A push rod swings each wheel bracket of the truck down to lift the fork. This pin joins the two.

Measured from the middle of the rod's eye, along the pin:
- two greased bushes in the eye, 22 mm bore and 25 mm long, centred at ±41.5 mm
- two bracket arms, 12 mm thick, from ±55 to ±67 mm, with 22 mm bores
- a 5 mm hole across each arm's bore, at ±61 mm, for a spring pin
- fork stiffeners at ±69 mm, which the pin must not touch

The rod pushes with 39 kN at the start of every lift and turns on the pin by about 54°. The pin has to stay still in the arms. Floor dust and some damp. 120 a year.

Bending decides the steel. Half the thrust, 19.5 kN, acts 19.5 mm from the middle of the nearest arm: 380 N m. On a 22 mm pin that is about 366 MPa, too much for mild steel. Heat-treated 42CrMo4 yields at roughly twice that figure.

The pin is turned from quenched and tempered bar and ground to 21.95 mm so that it slides into the arms and runs smoothly in the bushes.

It is 134 mm long, flush with the arms' outer faces and 2 mm clear of the stiffener on each side. Two 5 mm cross holes at ±61 mm take the spring pins that stop it turning or wandering. They lie at mid-thickness of the arms, where the bending has nearly gone. Both ends have 1 mm chamfers for entry.

The part in CadQuery (millimetres):

```python
"""Rod pin."""

import cadquery as cq

PLATE = 12  # thickness of the bracket arms
HUB_L = 110
ARM_X = (HUB_L + PLATE) / 2
PIN_PLAY = 0.05
CROSS_PIN = 5
ROD_PIN = 22

# holes for spring pins
cross_holes = (
    cq.Workplane("XZ")
    .pushPoints([(0, ARM_X), (0, -ARM_X)])
    .circle(CROSS_PIN / 2)
    .extrude(20, both=True)
)

result = (
    cq.Workplane("XY")
    .cylinder(HUB_L + 2 * PLATE, (ROD_PIN - PIN_PLAY) / 2)
    .faces("|Z")
    .edges()
    .chamfer(1)
    .cut(cross_holes)
)
```
